- Strain relief where a 3.0 mm PVC-jacketed cord leaves a small plug.
- Positions: x forward from the plug's stop face, radii from the cord's axis. The plug's rear face is at x = -8.5.
- The jacket ends at x = -14. A crimp ring, 3.9 in diameter, covers x = -12 to -7.2. Between them the bare braid widens from 2.3 to 3.1.
- A release handle slides 1.5 rearward past the boot and must not rub. Its saddle has a 7.7 bore from x = -18 to -13.5, and its arms are 10.2 apart. Behind x = -34.5 its dished grip lies 4.3 below the axis at the middle.
- The cord may be bent to a 20 mm radius in any direction.
- Nothing may reach more than 60 behind the stop.
- 0 to 70 °C, 400,000 a year.

A boot slipped on later would need glue or a clamp, so I mould this one over the cord in polyurethane elastomer of 70 Shore A, which bonds to PVC. The melt also fills the 2 mm waist between jacket and crimp ring and keys there.

The neck is 6.4 x 5.8 with chamfered corners, which pass inside the 7.7 saddle. It starts 0.15 behind the plug. Behind it a 7.4 collar runs into a cone that shrinks to 4.4 at x = -49.5, so the stiffness falls off toward the cord.

Ten pairs of 0.8 slots cross the cone, above and below, then at both sides, in turn. Each pair reaches the jacket and leaves two webs 2.4 wide, so the boot bends both ways. The mould parts through the axis, and all the slots are open along its pull.

The model, in CadQuery:

```python
"""Boot. Strain relief, moulded over jacket and crimp ring, and keyed in the waist between them."""

import cadquery as cq

play = 0.15
axis_z = 4.3  # the cord's axis
head_x = -8.5
neck_w, neck_h, neck_chamfer = 6.4, 5.8, 1.2
collar_x, collar_d, ring_x, ring_w, ring_depth = (-27, -22.3), 7.4, -23.5, 0.6, 0.3
boot_end, boot_tip_d = -49.5, 4.4
flex_x, flex_pitch, flex_count, flex_w, flex_core = -27.3, 4.3, 5, 0.8, 2.4
cord_d = 3
core_d, braid_t, jacket_end = 1.9, 0.2, -14
ferrule_x = (-12.5, -3.4)
ferrule_d = 2.7
flange_t = 0.8
crimp_x = (-12, -7.2)
crimp_t = 0.4
sides = (1, -1)
flange_x, braid_d = (ferrule_x[1] - flange_t, ferrule_x[1]), ferrule_d + 2 * braid_t
crimp_d = braid_d + 2 * crimp_t


def both(y):
    return [s * y for s in sides]


def turned(points):
    """A half outline, revolved about the cord's axis."""
    return (
        cq.Workplane("XY", origin=(0, 0, axis_z))
        .polyline(points)
        .close()
        .revolve(360, (0, 0, 0), (1, 0, 0))
    )


def rod(x, d):
    """A cylinder on the cord's axis."""
    return cq.Workplane("YZ", origin=(x[0], 0, axis_z)).circle(d / 2).extrude(x[1] - x[0])


def crimped_end(start=boot_end):
    """Jacket, braid and crimp ring, as the boot's mould takes them."""
    line = [(start, core_d / 2 + braid_t), (jacket_end, core_d / 2 + braid_t),
            (ferrule_x[0], braid_d / 2), (flange_x[0], braid_d / 2)]
    return (
        turned([(start, 0), *line, (flange_x[0], 0)])
        .union(rod((start, jacket_end), cord_d))
        .union(rod(crimp_x, crimp_d))
    )


collar_r, ring = collar_d / 2, (ring_x + ring_w / 2, ring_x - ring_w / 2)
outline = [(collar_x[1], 0), (collar_x[1], collar_r), (ring[0], collar_r), (ring[0], collar_r - ring_depth), (ring[1], collar_r - ring_depth),
           (ring[1], collar_r), (collar_x[0], collar_r), (boot_end, boot_tip_d / 2), (boot_end, 0)]
boot = turned(outline).faces("<X or >X").edges().fillet(ring_depth)

neck = (
    cq.Workplane("YZ", origin=(collar_x[1], 0, axis_z))
    .rect(neck_w, neck_h)
    .extrude(head_x - play - collar_x[1])
    .edges("|X")
    .chamfer(neck_chamfer)
)
boot = boot.union(neck)

# slots that let it bend: above and below, then at both sides, in turn
out = (flex_core + collar_d) / 2
for k in range(flex_count):
    x = flex_x - k * flex_pitch
    slots = (
        cq.Workplane("XY", origin=(0, 0, axis_z))
        .pushPoints([(x, 0, z) for z in both(out)] + [(x - flex_pitch / 2, y, 0) for y in both(out)])
        .box(flex_w, collar_d, collar_d)
    )
    boot = boot.cut(slots)

result = boot.cut(crimped_end())
```
